This cover closes the motor controller's bay from below on a spraying drone and carries a spray nozzle. 2,000 a year.

Datum: the bay's rim face and the motor's axis; down is positive. The rim runs from 41 to 43.6 mm radius. Four M3 threads lie on a 75 mm circle, at 45 degrees to the arm, in bosses 7 mm across that end level with the rim. A 1.5 mm silicone gasket on the rim should end up 1.2 mm thick, however hard the screws are driven. The controller's underside is 1 mm inside the rim. Two of its screw heads, 5.7 mm across at 27 mm radius, stand out to 0.65 mm.

The nozzle's post has a 20 mm foot and an M5 thread, on an axis 8 mm outboard of the motor's. Its screw comes from inside over a sealing washer, 19 mm across; washer and head are 4.75 mm high. The nozzle may be knocked sideways with 20 N, about 125 mm below its seat. Pesticide runs over everything.

The cover needs a flat sealing flange and a strong floor with room above it for the nozzle's screw. At 2,000 a year a simple two-part mould pays, and PBT-GF30 is stiff and takes up little water.

The flange is 87 mm across and 2.5 mm thick. Round each screw hole stands a collar 1.2 mm high, which meets the end of the screw's boss and stops the squeeze, so the gasket can't be crushed.

The middle is dished 9 mm deep with a 3.5 mm floor. That leaves 5.5 mm inside for the 4.75 mm of washer and head, and about 3 mm between the head and the controller. The floor is thicker than the flange because a knock of 20 N at 125 mm puts 2.5 N m into it. It stays flat to about 26 mm radius outside, so the post's foot is fully seated round its 5.5 mm hole. Corners in the dish are rounded by 1 mm. The mould parts on the sealing face, and the gate lies beside the post's seat. The knock is still to be tested.

CAD program (build123d, mm):

```python
"""Pod cover. Origin on its sealing face, on the motor's axis; z points up, x outboard. The bay's rim lies at z = 1.2."""

import math
from build123d import *

CLEAR = {3: 3.4, 4: 4.5, 5: 5.5}
COVER_PCD = 75
GASKET_FITTED = 1.2
GASKET_R = 43.5
COVER_STOP_D = 6.4  # collars round the cover's screws limit the gasket's squeeze
COVER_WALL, COVER_FLOOR_T, COVER_DISH_R, COVER_FLOOR_R, COVER_DEPTH = 2.5, 3.5, 33, 27, 9
NOZZLE_X = 8
BASE = (Align.CENTER, Align.CENTER, Align.MIN)


def polar(radius, angle):
    return radius * math.cos(math.radians(angle)), radius * math.sin(math.radians(angle))


def lathed(profile, axis=Axis.Z):
    """A round body from its half section: (radius, z), or (x, radius) about the x axis."""
    with BuildPart() as body:
        with BuildSketch(Plane.XZ):
            Polygon(*profile, align=None)
        revolve(axis=axis)
    return body.part


COVER_SCREWS = [polar(COVER_PCD / 2, 45 + 90 * k) for k in range(4)]
COVER_ROOM = [(0, 0), (COVER_DISH_R - COVER_WALL, 0), (COVER_FLOOR_R - 1, COVER_FLOOR_T - COVER_DEPTH), (0, COVER_FLOOR_T - COVER_DEPTH)]

with BuildPart() as cover:
    add(lathed([(0, 0), (GASKET_R, 0), (GASKET_R - 0.1, -COVER_WALL), (COVER_DISH_R - 0.5, -COVER_WALL), (COVER_FLOOR_R, -COVER_DEPTH), (0, -COVER_DEPTH)]))
    add(lathed(COVER_ROOM), mode=Mode.SUBTRACT)
    fillet(cover.edges().filter_by(GeomType.CIRCLE).filter_by(lambda edge: edge.radius < COVER_DISH_R), 1)
    with Locations(*COVER_SCREWS):
        Cylinder(COVER_STOP_D / 2, GASKET_FITTED, align=BASE)
        Hole(CLEAR[3] / 2)
    with Locations((NOZZLE_X, 0)):
        Hole(CLEAR[5] / 2)

result = cover.part
```
